This piece joins a robot's forearm tube to the elbow end of the arm. Depot staff must be able to part the joint with the arm closed and the screws left in place. Datum: the socket's face, heights toward the tube, mm.

- Socket: bore 64, a little over 5 deep. Ten M4 hexagon screws stand in its face on a 73 circle, 36 degrees apart. Heads are 7 across flats on 8 mm washers, 3.6 high together, and a flat spanner must reach them from the side.
- A radial M3 screw, midway between two of these and 3.5 below the face, must fix the angle.
- Tube: aluminium, 68 x 2.5, starting at height 18, its first 34 turned to 67.2. It must fit in one angular position only.
- Load: 150 N m peak, bending or twist.
- Leads with their plugs pass through the middle.
- A rubber band will close the spanner's gap.
- 40 a year.

Since the screws stay in, the flange has ten keyholes: 8.4 mm to pass the washers, then 4.5 mm slots. The collar goes over the heads and twists 12 degrees, until the radial screw finds a notch in the spigot.

Above the 4.5 mm flange a 4 mm groove gives the heads and a thin spanner room. It leaves a hub of 60 mm outside and 53 inside, the weakest ring: 150,000 / 8,300 = 18 MPa. The flange works harder. The most loaded screw holds it with 4 x 150,000 / (10 x 73) = 820 N, 4.5 mm outside the spigot, and each screw has a strip about 20 mm wide and 4.5 thick: 820 x 4.5 / 67.5 = 55 MPa. 6061-T6 yields at about 275 MPa and carries both easily. The piece is round, so it is turned from bar, and only the keyholes, notch and pin holes are milled or drilled.

The tube is bonded 34 mm deep, with 0.06 mm on the diameter for the adhesive. Pure twist of 150 N m would load the bond with only 0.6 MPa. Two 3 mm pins, 150 degrees apart, back it up and allow one position only. The 53 mm bore runs straight through for the leads.

The model, in build123d:

```python
"""Forearm collar. z = 0 lies 6 above the socket's face, and z points toward the tube."""

import math
from collections import namedtuple
from types import SimpleNamespace as Sizes
from build123d import *

M4_SPOOL = dict(screws=10, screw=4, length=12, washer=(8, 0.8), head=(7, 2.8), keyhole=8.4, face=6, flange=4.5, groove=4, top=4, throat=12, align=14)
LINK_COUPLING = Sizes(neck=84, pcd=73, bore=64, hub=60, inside=53, **M4_SPOOL)
SPIGOT_L = 5
TWIST = 12
NOTCH_W = 3.1
PIN = (3, 8)
SINK_ROOM = 1.2  # a countersink runs on so far above its face
BOND = 0.06
SPIGOT_PLAY = 0.1
FORE_TUBE = (68, 2.5)
TUBE_TURNED, LINK_PINS = 0.8, (0, 150)  # each end is turned so much smaller, and two pins fit it one way only
FORE_COLLAR = Sizes(name="Forearm", joint=LINK_COUPLING, flange=87, thick=6, cone=12, sleeve=73, length=46, tube=FORE_TUBE, socket=34)
PITCH = {2: 0.4, 3: 0.5, 4: 0.7, 5: 0.8, 6: 1, 8: 1.25, 10: 1.5, 12: 1.75, 14: 2, 16: 1.5, 20: 1.5}
CLEAR = {2: 2.4, 3: 3.4, 4: 4.5, 5: 5.5, 6: 6.6, 8: 9}
Drilled = namedtuple("Drilled", "at along d depth kind sink fine", defaults=("through", 0, 0))  # kind: through, blind, flat, ream, ream through, tap, tap through


def polar(r, angle, z=0):
    return (r * math.cos(math.radians(angle)), r * math.sin(math.radians(angle)), z)


def spaced(count):
    return [(k + 0.5) * 360 / count for k in range(count)]


def broken(points):
    """A half section (r, z) in which a third number breaks that corner."""
    out = []
    for before, here, after in zip(points[-1:] + points[:-1], points, points[1:] + points[:1]):
        a, b, c = (Vector(p[0], p[1]) for p in (before, here, after))
        out += [b + (p - b).normalized() * here[2] for p in (a, c)] if len(here) > 2 else [b]
    return [(p.X, p.Y) for p in out]


def half_section(points):
    return Face(Wire.make_polygon([(r, 0, z) for r, z in broken(points)]))


def rod(d, low, high, plane=Plane.XY):
    return Solid.make_cylinder(d / 2, high - low, plane.offset(low))


def cut(*solids):
    add(list(solids), mode=Mode.SUBTRACT)


def pitch_of(hole):
    return hole.fine or PITCH.get(hole.d, 0)


def drill(holes):
    """Cuts a list of holes. A blind thread stands over two pitches of its core hole."""
    shafts, ends = [], []
    for hole in holes:
        plane = Plane(hole.at, z_dir=hole.along)
        shafts.append(rod(hole.d, 0, hole.depth, plane))
        if hole.kind == "tap":
            ends.append(rod(hole.d - pitch_of(hole), hole.depth, hole.depth + 2 * pitch_of(hole), plane))
        if hole.sink:
            ends.append(Solid.make_cone(hole.sink / 2 + SINK_ROOM, hole.d / 2, (hole.sink - hole.d) / 2 + SINK_ROOM, plane.offset(-SINK_ROOM)))
    cut(*shafts)
    if ends:
        cut(*ends)


def radial(r, angle, z):
    return Plane(polar(r, angle, z), z_dir=polar(1, angle)).location


def align_angle(joint):
    """Midway between two screws."""
    return 180 - 360 / joint.screws


def moved_hole(place, *how, **more):
    return Drilled(tuple(place.position), tuple(-Plane(place).z_dir), *how, **more)


def spigot(joint):
    """The half section of a spool up to its top, before the groove is cut."""
    r, end = (joint.bore - SPIGOT_PLAY) / 2, -joint.face - SPIGOT_L
    return [(joint.inside / 2, end, 0.3), (r, end, 0.5), (r, -joint.face), (joint.neck / 2, -joint.face), (joint.neck / 2, joint.top)]


def groove_span(joint):
    return joint.flange - joint.face, joint.flange - joint.face + joint.groove


def collar_profile(collar):
    joint, (d, wall), seat = collar.joint, collar.tube, collar.length - collar.socket
    way, bore = min(d - 2 * wall, joint.inside) / 2, (d - TUBE_TURNED + BOND) / 2
    inside = [(way, 2), (joint.inside / 2, 2)] if way < joint.inside / 2 else []
    return spigot(joint) + [(collar.flange / 2, joint.top), (collar.flange / 2, collar.thick), (collar.sleeve / 2, collar.cone), (collar.sleeve / 2, collar.length, 0.8),
                            (bore, collar.length, 0.5), (bore, seat), (way, seat)] + inside


def link_pins(collar):
    return [radial(collar.sleeve / 2, a, collar.length - collar.socket / 2) for a in LINK_PINS]


def collar_holes(collar):
    return [moved_hole(p, PIN[0], (collar.sleeve - collar.tube[0]) / 2 + 1, "ream through") for p in link_pins(collar)]


joint = FORE_COLLAR.joint
profile = collar_profile(FORE_COLLAR)
holes = collar_holes(FORE_COLLAR)

with BuildPart() as piece:
    revolve(half_section(profile), Axis.Z)
    cut(rod(joint.neck + 1, *groove_span(joint)) - rod(joint.hub, *groove_span(joint)))
    with BuildSketch(Plane.XY.offset(-joint.face)):  # keyholes
        for a in spaced(joint.screws):
            SlotArc(Edge.make_circle(joint.pcd / 2, start_angle=a, end_angle=a + TWIST), CLEAR[joint.screw])
            with Locations(polar(joint.pcd / 2, a + TWIST)):
                Circle(joint.keyhole / 2)
    extrude(amount=joint.flange, mode=Mode.SUBTRACT)
    with Locations(Rot(0, 0, align_angle(joint)) * Pos(joint.bore / 2, 0, -joint.face - 1)):  # notch for the alignment screw
        Box(joint.bore - joint.inside + 2, NOTCH_W, SPIGOT_L, align=(Align.CENTER, Align.CENTER, Align.MAX), mode=Mode.SUBTRACT)
    drill(holes)

result = piece.part
```
